A stone clamp's rubber pad is bonded to a steel plate, and the stone's weight drags it downward. A shelf under the pad should hold it if the bond tires.

Datum: rear lower edge of the steel plate, with z toward the stone.

- The plate is 6 mm thick and 105 mm wide; the shelf is welded along its lower edge.
- The pad is as wide as the plate. Its lower edge lies 5 mm below the plate's, and nothing may hang lower.
- The rubber can be recessed to sit on the shelf.
- The stone's face is at z = 20.5 mm, and steel must stay at least 5 mm away from it.
- Drag: 1.375 kN.
- Used outdoors. Two per clamp, 4,000 a year.

A plain length of flat bar does this, sawn square from 14 x 5 mm mild steel, 105 mm long. Nothing in the job calls for a bend or a hole.

The 5 mm thickness fills the step between plate and pad, so the underside comes out flush. Set level with the plate's rear face, the 14 mm width leaves 8 mm under the rubber and ends 6.5 mm short of the stone. The weld runs along the rear, away from the rubber. If the bond let go entirely, 1.375 kN in the middle of those 8 mm would act 10 mm in front of the plate's rear face and give 13.75 N·m there, as the plate's front edge only rests on the bar and can't hold it up. Over the full length the bar has 437 mm³, so it would bend at about 31 MPa. The weld is the weaker section: it must be 3 mm deep along the full length, which gives 157 mm³ and about 87 MPa, against the 235 MPa at which mild steel yields.

The model, in OpenSCAD:

```openscad
// Ledge, drawn from the middle of its own rear lower edge, 5 mm below the plate's; y is up and z toward the stone.

$fn = 96;

ledge_w = 14;
ledge_t = 5;
pad_l = 105;

translate([-pad_l / 2, 0, 0])
    cube([pad_l, ledge_t, ledge_w]);
```
